In a small servo motor, one of these pins clocks the stator to the aluminium rear housing, and two more place the control board so that its encoder reader meets its track. Each sits in a reamed hole of 2.48 mm, 4.5 mm deep; measured from the hole's mouth, the stator's 0.5 mm sheets begin at 0 with 2.7 mm holes, while the 1.6 mm board begins at 1 mm with a hole and a slot 2.55 mm wide, and a second board follows 5 mm above it. If the clamping slipped, the stator's pin would take the peak 0.6 N m at a radius of 22.4 mm, and 36,000 pins are used a year.

Both jobs can share one standard pin, an ISO 2338 steel dowel of 2.5 x 8 mm, turned from bar and ground. It grips the 2.48 mm hole by 0.02 mm. That takes the standard's class m6; a pin of class h8 may measure only 2.486 mm, and would then grip by 0.006 mm at most.

With 4.5 mm sunk, 3.5 mm stands out. On the stator side that reaches through seven sheets. On the board side it passes the 1 mm gap and the 1.6 mm board and stands 0.9 mm beyond, well short of the second board. The full diameter still runs through the whole thickness of the first, since the end's chamfer, drawn as 0.25 mm and about 0.4 mm long on the standard pin, lies within the 0.9 mm beyond it.

The stator's worst force is 600 / 22.4 = 27 N. Over a section of 4.9 mm² that is 5.5 MPa in shear, so location, not strength, sets the diameter. The same chamfer at both ends lets the pin go in either way round.

CAD program (FreeCAD, mm):

```python
"""Dowel. The board's pins sink the end at z = 0, so their holes' mouths lie at z = 4.5; the stator's pin sinks the other end, and its hole's mouth lies at z = 3.5."""

import FreeCAD as App
import Part
from FreeCAD import Vector

DOWEL_D = 2.5
DOWEL_L = 8


def revolved(profile):
    """A ring through points (radius, z)."""
    points = [Vector(x, 0, z) for x, z in profile]
    face = Part.Face(Part.makePolygon(points + points[:1]))
    return face.revolve(Vector(0, 0, 0), Vector(0, 0, 1), 360)


r = DOWEL_D / 2

result = revolved([(0, 0), (r - 0.25, 0), (r, 0.25), (r, DOWEL_L - 0.25), (r - 0.25, DOWEL_L), (0, DOWEL_L)])
Part.show(result)
```
